The centre wing of a 175 kg unmanned aircraft has a box spar. This part is its flange, one above and one below.

Measured from the wing's centre line:
- The wing ends at joint planes 1,140 mm to each side.
- Two upright webs, each 1.5 mm thick, meet the flange. Their outer faces are 62 mm apart.
- From 790 to 1,140 mm on each side, a joiner sleeve lies between the flanges. A bedding block 44 mm wide is bonded to the flange along it and takes over its load.
- The wing skin is bonded to the other face.

Load at 3.8 g, in tension or compression: 31 kN where the sleeves begin. Allow 45 kN at the centre. Every gram counts. 80 are needed a year.

The flange has to carry 45 kN along its length and hand it over to a sleeve at each end. I cut it by water jet from 3 mm sheet of 7075-T6, as one strip 2,280 × 62 mm. A laser would leave fine cracks along the edges of this alloy, and they could grow under the wing's changing load. It covers both webs and needs no joint. The full section is 186 mm², so the centre sees 45,000 / 186 = 242 MPa, about half the yield stress.

Near the ends the sleeve does the work, so metal can go. A slot 186 × 18 mm with 8 mm corners lies from 45 to 231 mm inside each joint plane. If the load passes over evenly, about 20 kN remain at the slot's inner end. On the 132 mm² left there, that is 155 MPa. The slot still leaves 13 mm of bonded width on each side under the bedding block. The two slots save about 55 g.

CAD program (build123d, mm):

```python
"""Centre spar cap."""

from build123d import *

JOINT_X = 1140
SPAR_W = 62
CAP = 3
CAP_SLOT = 138, 186, 18, 8  # where the sleeve is taking over from the cap: distance of the slot's middle from the joint, length, width, corner radius
Z = Vector(0, 0, 1)
outline = Face.make_rect(2 * JOINT_X, SPAR_W)
thick = CAP
windows = [(hand * (JOINT_X - CAP_SLOT[0]), 0, *CAP_SLOT[1:]) for hand in (-1, 1)]
holes = ()

with BuildPart() as part:
    with BuildSketch(Plane.XY.offset(-thick / 2)):
        add(outline)
        for x, y, width, height, radius in windows:
            with Locations((x, y)):
                if radius:
                    RectangleRounded(width, height, radius, mode=Mode.SUBTRACT)
                else:
                    Rectangle(width, height, mode=Mode.SUBTRACT)
        for x, y, d in holes:
            with Locations((x, y)):
                Circle(d / 2, mode=Mode.SUBTRACT)
    extrude(amount=thick, dir=Z)

result = part.part
```
